The core of the brush roller in a robot vacuum. A rubber sleeve with fins goes over it and an end piece into each end; both are made to suit the core.
- Length between the end pieces' flanges: 161 mm.
- The fins' tips turn at a radius of 20.4. The fins need at least 8 mm of free height on a sleeve 1.5 thick.
- The end pieces need a bore of at least 15 mm.
- It runs at 1,300 rpm, with up to 0.15 N m when hair jams it.
- If the robot is set down hard, 40 N may press on its middle; it may bend by 0.1 mm.
- Damp dust. 50,000 a year.

Fins and sleeve leave a radius of 20.4 − 8 − 1.5 = 10.9 for the core, and the end pieces want a 15 mm bore. A tube 20 across with a 2 mm wall fits between the two: the fins get 8.9 of height and the bore is 16.

In aluminium it is far stiffer than asked. With I = 4,640 mm⁴, 40 N in the middle of 161 mm bends it by about 0.01 mm. A plain plastic tube of the same size, some 30 times softer, would bend by 0.3 and miss the limit.

The section is constant, so drawn 6063-T6 tube is sawn to 161 mm and needs no tool of its own. It stays round and straight, which keeps the roller balanced, and damp dust does it no harm.

The part in FreeCAD (millimetres):

```python
"""Roller tube."""

import FreeCAD as App
import Part
from FreeCAD import Vector

TUBE_D = 20
TUBE_WALL = 2
TUBE_Y = (-78, 83)

TUBE_LENGTH = TUBE_Y[1] - TUBE_Y[0]

tube = Part.makeCylinder(TUBE_D / 2, TUBE_LENGTH)
bore = Part.makeCylinder(TUBE_D / 2 - TUBE_WALL, TUBE_LENGTH)

result = tube.cut(bore)
Part.show(result)
```
